- Brings 2 to 8 L/min of air into a culture as fine bubbles, under the stirrer. Depths are from the lid's underside.
- Supply: a fitting in the lid, 56.6 mm from the stirrer's axis. Its weld socket is 8.1 mm wide, with the floor 10 mm down. The air is regulated to 0.5 bar.
- Turbine: 72 mm across; its blades end 218 mm down. They should catch and break the bubbles.
- The open end is closed by a welded disc, 8 mm across and 1.5 mm thick.
- Room under the turbine: a cooling tube ends 238 mm down, and a draw-off tube crosses from 253 mm down.
- It lifts out with the lid, is washed, and is steamed at 121 °C.
- Make 150 a year.

Bubbles do most good where the blades strike them, so the air leaves from a ring under the blade tips. The nine holes lie 31 to 37 mm from the axis; the blades reach 36 mm.

The part is one length of 8 × 1 mm tube in 316L, bent and then drilled in a jig. The only joints are at its two ends.

- **Height:** the ring lies from 244 to 252 mm down, between the cooling tube and the draw-off tube, and 26 mm below the blades.
- **Holes, 1 mm, eight facing up and one down:** together they have 7.1 mm². At 8 L/min the air leaves at 133,000 / 7.1 = 19 m/s. The tube's bore has 28 mm², four times as much, so all the holes get nearly the same pressure.
- **Draining:** with every hole on top, the ring's 208 mm of level tube would keep about 6 mL of culture or wash water when the lid is lifted out. So the ninth hole is in the underside, below the last one. Surface tension can hold 29 mm of water over a 1 mm hole, and the bore is only 6 mm deep, so the ring does not drip empty by itself. Once it is out of the liquid, air at 8 L/min, which presses with about 40 mm of water, blows it clear.
- **Ring:** two bends of 29 mm radius with a 16 mm straight between them, where the bender clamps. It stops short of a full turn; with the disc on, 7 mm remain to the feed pipe.
- **Elbow:** 16 mm radius, two diameters, so the tube does not flatten.

The model, in FreeCAD:

```python
"""Sparger.

z = 0 is the tube's top end, on the socket's floor, 10 mm below the lid's underside.
The stirrer's axis stands at x = SPARGER_REACH, y = SPARGER_R.
"""

import FreeCAD as App
import Part
from FreeCAD import Vector
from math import cos, hypot, radians, sin, sqrt

SPARGER = (38, 42)
TUBE_D = 8
TUBE_WALL = 1
TUBE_BEND = 16
SPARGER_DROP, SPARGER_R, SPARGER_ARC, SPARGER_HOLE = 238, 29, 300, 1
SPARGER_FLAT = 16  # the bender clamps a straight between the two bends of the ring
SPARGER_REACH = sqrt(hypot(*SPARGER) ** 2 - SPARGER_R**2)


def on_sparger(angle):
    x = SPARGER_REACH + SPARGER_FLAT / 2 * (1 if angle < 180 else -1)
    a = radians(angle)
    return Vector(x + SPARGER_R * sin(a), SPARGER_R - SPARGER_R * cos(a), -SPARGER_DROP)


SPARGER_HOLES = [on_sparger(a) + Vector(0, 0, TUBE_D / 2) for a in range(10, SPARGER_ARC, 40)]
SPARGER_DRAIN = SPARGER_HOLES[-1] - Vector(0, 0, TUBE_D / 2)  # mid-bore, below the last hole


def drilled(shape, places, d, depth):
    """Holes that run down from each place."""
    # the drills start 1 mm above each place
    return shape.cut([Part.makeCylinder(d / 2, depth + 1, p - Vector(0, 0, depth)) for p in places])


def piped(path, d):
    section = Part.Wire(Part.Circle(Vector(0, 0, 0), Vector(0, 0, -1), d / 2).toShape())
    return path.makePipeShell([section], True, False)


front, back = SPARGER_REACH + SPARGER_FLAT / 2, SPARGER_REACH - SPARGER_FLAT / 2
bend_start = Vector(0, 0, TUBE_BEND - SPARGER_DROP)
bend_mid = Vector(TUBE_BEND * (1 - cos(radians(45))), 0, TUBE_BEND * (1 - sin(radians(45))) - SPARGER_DROP)
bend_end = Vector(TUBE_BEND, 0, -SPARGER_DROP)
flat_start = Vector(front, 2 * SPARGER_R, -SPARGER_DROP)
flat_end = Vector(back, 2 * SPARGER_R, -SPARGER_DROP)

path = Part.Wire([
    Part.LineSegment(Vector(0, 0, 0), bend_start).toShape(),
    Part.Arc(bend_start, bend_mid, bend_end).toShape(),
    Part.LineSegment(bend_end, on_sparger(0)).toShape(),
    Part.Arc(on_sparger(0), on_sparger(90), flat_start).toShape(),
    Part.LineSegment(flat_start, flat_end).toShape(),
    Part.Arc(flat_end, on_sparger(270), on_sparger(SPARGER_ARC)).toShape(),
])
sparger = piped(path, TUBE_D).cut(piped(path, TUBE_D - 2 * TUBE_WALL))
sparger = drilled(sparger, SPARGER_HOLES, SPARGER_HOLE, TUBE_D / 2)
sparger = drilled(sparger, [SPARGER_DRAIN], SPARGER_HOLE, TUBE_D / 2 + 1)  # out through the underside, so that the ring can be blown clear

result = sparger
Part.show(result)
```
